Near the elbow of a robot arm, a cable sleeve has to leave the arm's surface at 50° and start a free loop over the joint. Something must hold it at that angle.

Origin: the middle of a milled pad on the arm; y along the arm toward the shoulder, z away from it, x across.
- Pad: two M8 threads at y = ±35.
- Sleeve: Ø54, held by two bought clips, each with one M8 screw and nut. The clips bear on a plane at x = 23, facing -x. Their screws stand at (y, z) = (42, 84) and (24, 105.5).

As the elbow swings, the loop bends the holder by up to about 10 N m, to and fro. The sleeve mustn't meet a sharp burr. Outdoor use isn't planned, but oil mist is normal. Make 300 a year.

Two flat faces at right angles, one on the pad and one for the clips, are a single strip with one bend. It is laser-cut from 3 mm S355, which needs no tool of its own.

The strip is 110 mm wide. That spans the pad's screws and leaves the outer clip hole 13 mm from the edge. The leg rises 120 mm, which puts its edge 14.5 mm beyond the upper hole. The two clip holes lie on a line at 50° to the arm, so the holes themselves set the sleeve's angle, and nobody has to adjust it.

At the bend, 10 N m works on a section modulus of 110 × 3.04² / 6 = 169 mm³: about 59 MPa if the whole width shares it. The load comes in at one corner, so part of the bend will see more. S355 leaves room for that, but the swinging load makes it worth a test.

The inside bend radius is 6 mm.

The laser leaves sharp edges, and between the clips the sleeve crosses the leg's side edge less than 5 mm away, so a burr there could chafe it. All cut edges are therefore deburred and rounded to at least 0.5 mm, on both faces, while the strip is still flat. Powder coating then covers them against rust; on a sharp edge it would be thin.

The model, in build123d:

```python
"""Sleeve bracket."""

import math
from typing import NamedTuple
from build123d import *

class Thread(NamedTuple):
    pitch: float
    drill: float
    clear: float
    head: float  # ISO 4762
    key: float
    sink: float  # counterbore


THREADS = {
    3: Thread(0.5, 2.5, 3.4, 5.5, 2.5, 6.5), 4: Thread(0.7, 3.3, 4.5, 7, 3, 8), 5: Thread(0.8, 4.2, 5.5, 8.5, 4, 10),
    6: Thread(1, 5, 6.6, 10, 5, 11), 8: Thread(1.25, 6.8, 9, 13, 6, 15), 10: Thread(1.5, 8.5, 11, 16, 8, 18),
    12: Thread(1.75, 10.2, 13.5, 18, 10, 20), 16: Thread(2, 14, 17.5, 24, 14, 26), 20: Thread(2.5, 17.5, 22, 30, 17, 33),
}


class Screw(NamedTuple):
    m: int
    length: int
    grip: float  # what it clamps

    @property
    def tapped(self):
        """Depth of the thread that takes it."""
        return math.ceil(self.length - self.grip + 2 * THREADS[self.m].pitch)


EARTH_SCREW = Screw(5, 8, 1.6)
CLAMP_PITCH = 70
CLAMP_PLATE, CLAMP_LIP, CLAMP_SCREW = (110, 50, 26), 26, Screw(8, 20, 7.04)
SLEEVE_LEG, SLEEVE_RISE = 120, 50  # height of the leg; degrees at which its clips aim the sleeve away from the arm, into the elbow's loop
SLEEVE_CLIP_AT, SLEEVE_CLIP_PITCH = (42, 84), 28  # the first clip's screw on that leg: toward the shoulder, high; from there to the second
SHEET_T, BEND_R = 3.04, 6
BOND_SCREW = Screw(5, 12, EARTH_SCREW.grip)  # an earth screw, for which this bracket has no hole


def polar(r, angle):
    return r * math.cos(math.radians(angle)), r * math.sin(math.radians(angle))


def circle(d, count, start=None):
    return [polar(d / 2, (180 / count if start is None else start) + 360 * k / count) for k in range(count)]


def rounded(points):
    """The lines and arcs round corners (u, v, radius): (start, middle, end) of each, with no middle on a line."""
    stops = []
    for before, (u, v, r), after in zip([points[-1], *points], points, [*points[1:], points[0]]):
        corner = Vector(u, v)
        a, b = (Vector(*before[:2]) - corner).normalized(), (Vector(*after[:2]) - corner).normalized()
        half = math.acos(a.dot(b)) / 2
        stops.append((corner + a * r / math.tan(half), corner + (a + b).normalized() * (r / math.sin(half) - r) if r else None, corner + b * r / math.tan(half)))
    edges = []
    for (start, middle, end), following in zip(stops, [*stops[1:], stops[0]]):
        edges += [(start, middle, end)] * (middle is not None) + [(end, None, following[0])]
    return edges


def outline(points, plane=Plane.XY):
    """A face with those corners, each (u, v) or (u, v, radius)."""
    edges = rounded([(*p, 0)[:3] for p in points])
    face = Face(Wire([Edge.make_line(a, b) if m is None else Edge.make_three_point_arc(a, m, b) for a, m, b in edges]))
    return plane * (face if face.normal_at().Z > 0 else -face)


def rod(d, start, end, plane=Plane.XY, at=(0, 0)):
    return Solid.make_cylinder(d / 2, abs(end - start), Plane(plane.from_local_coords((*at, min(start, end))), plane.x_dir, plane.z_dir))


def pierced(holes, thickness):
    return [rod(d, -1, thickness + 1, at=spot) for d, spots in holes for spot in spots]


class Angle(NamedTuple):
    """A strip with one square bend: its foot lies on z = 0 from -heel to toe, where the leg rises."""
    width: float
    heel: float
    toe: float
    leg: float
    hole: float
    foot_holes: list
    leg_holes: list = []  # (y, z)
    more_holes: list = []  # in the foot: (diameter, spots)
    thickness: float = SHEET_T
    radius: float = BEND_R


CLAMP_ANGLE = Angle(*CLAMP_PLATE, CLAMP_LIP, THREADS[CLAMP_SCREW.m].clear, circle(CLAMP_PITCH, 2, 90), more_holes=[(THREADS[BOND_SCREW.m].clear, [(0, 0)])])
SLEEVE_ANGLE = CLAMP_ANGLE._replace(leg=SLEEVE_LEG, more_holes=[], leg_holes=[
    (SLEEVE_CLIP_AT[0] - along, SLEEVE_CLIP_AT[1] + up) for along, up in ((0, 0), polar(SLEEVE_CLIP_PITCH, SLEEVE_RISE))])
a = SLEEVE_ANGLE

t = a.thickness
section = [(-a.heel, 0), (a.toe, 0, a.radius + t), (a.toe, a.leg), (a.toe - t, a.leg), (a.toe - t, t, a.radius), (-a.heel, t)]
# all cut edges are deburred and rounded to at least 0.5 mm before bending, which is not drawn
with BuildPart() as strip:
    extrude(outline(section, Plane.XZ), a.width / 2, both=True)
    add(pierced([(a.hole, a.foot_holes), *a.more_holes], t) + [rod(a.hole, a.toe - t - 1, a.toe + 1, Plane.YZ, spot) for spot in a.leg_holes], mode=Mode.SUBTRACT)

result = strip.part
```
